In a thermal overload relay, three bimetals bend as the motor current heats them. Your part collects their movement: any one of them, alone, must be able to push it and trip the latch.

Its outer end pushes the tip of an M3 calibrating screw. Take that tip, relay cold, as datum and measure back from it.
- The bimetals end in upright fingers, 3 mm wide and 1.2 mm thick. Their pushing faces are at 14.3, 34.3 and 54.3 mm, and all move towards the screw.
- Each finger must move 2.2 mm freely before it pushes.
- The part may then travel 3.6 mm while the other two fingers stay cold and still.
- The way through the relay's case is 8.3 mm wide and 1.8 mm high, and the part enters endwise. The screw is centred 0.75 mm above its floor. The case's outer face is at 62.8 mm.

The fingers are live, with 400 V between them, and the part must insulate them from each other. The push is about 2 N, an estimate. Fingers can reach an estimated 140 °C, and the air may be damp. A change in length shifts the trip current. 20,000 a year.

Length is what matters here. From the farthest pushing edge to the screw is 52 mm, so swelling of only 0.2% would move the trip point by 0.1 mm. Glass-filled PBT hardly takes up water, stays solid at 140 °C and insulates: 20 - 7.2 = 12.8 mm of it lies between one finger's hole and the next. As the fingers are live, the grade is flame-retardant, V-0. It is injection moulded flat and gated at the tail, so that the fibres lie along the slide.

The slide is a plain strip, 61.5 × 8 × 1.5 mm, with 0.15 mm play a side in its way. Its middle height meets the screw's centre.

Three closed holes take the fingers. Their pushing edges lie at 12.1, 32.1 and 52.1 mm, each 2.2 mm ahead of its finger. Behind each finger is 3.8 mm of space, so one hot bimetal can drive the slide its full 3.6 mm without touching the cold ones. That makes each hole 2.2 + 1.2 + 3.8 = 7.2 mm long.

The holes are 4 mm wide, which leaves 0.5 mm beside the fingers and two rails of 2 × 1.5 mm. At 2 N these carry 2 / 6 = 0.3 MPa.

CAD program (OpenSCAD, mm):

```openscad
// Trip slide. Any one bimetal can push it, once past its free travel; the others then lag in their holes. The calibrating screw is sprung and pushes it back.
// x runs towards the screw, whose tip is at x = 23.9 (TRIM_TIP); the floor of the way is at z = 0.

$fn = 96;

PITCH = 20;
POLES = [for (k = [0:3]) (k - 1.5) * PITCH];  // L1, L2, L3 and the auxiliary contact
MAINS = [for (k = [0:2]) POLES[k]];
BIMETAL_T = 1.2;
BIMETAL_X = -1;
FINGER_W = 3;
SLIDE_T = 1.5;
SLIDE_W = 8;
FREE_TRAVEL = 2.2;
SLIDE_TRAVEL = 3.6;
COMP_X = 26.5;
TRIM_OUT = 2;

TRIM_TIP = COMP_X - BIMETAL_T / 2 - TRIM_OUT;
SLIDE_HOLES = [
    for (x = MAINS) [
        x + BIMETAL_X - BIMETAL_T / 2 - SLIDE_TRAVEL - 0.2,
        x + BIMETAL_X + BIMETAL_T / 2 + FREE_TRAVEL
    ]
];
SLIDE_TAIL = SLIDE_HOLES[0][0] - 2.2;

function both(half) = [-half, half];

// A rectangle between two x and two y, its corners rounded to r.
module rectangle(xs, ys, r) {
    offset(r = r)
        translate([xs[0] + r, ys[0] + r])
            square([xs[1] - xs[0] - 2 * r, ys[1] - ys[0] - 2 * r]);
}

module slide() {
    linear_extrude(height = SLIDE_T)
        difference() {
            rectangle([SLIDE_TAIL, TRIM_TIP], both(SLIDE_W / 2), 1);
            for (xs = SLIDE_HOLES)
                rectangle(xs, both(FINGER_W / 2 + 0.5), 0.4);
        }
}

slide();
```
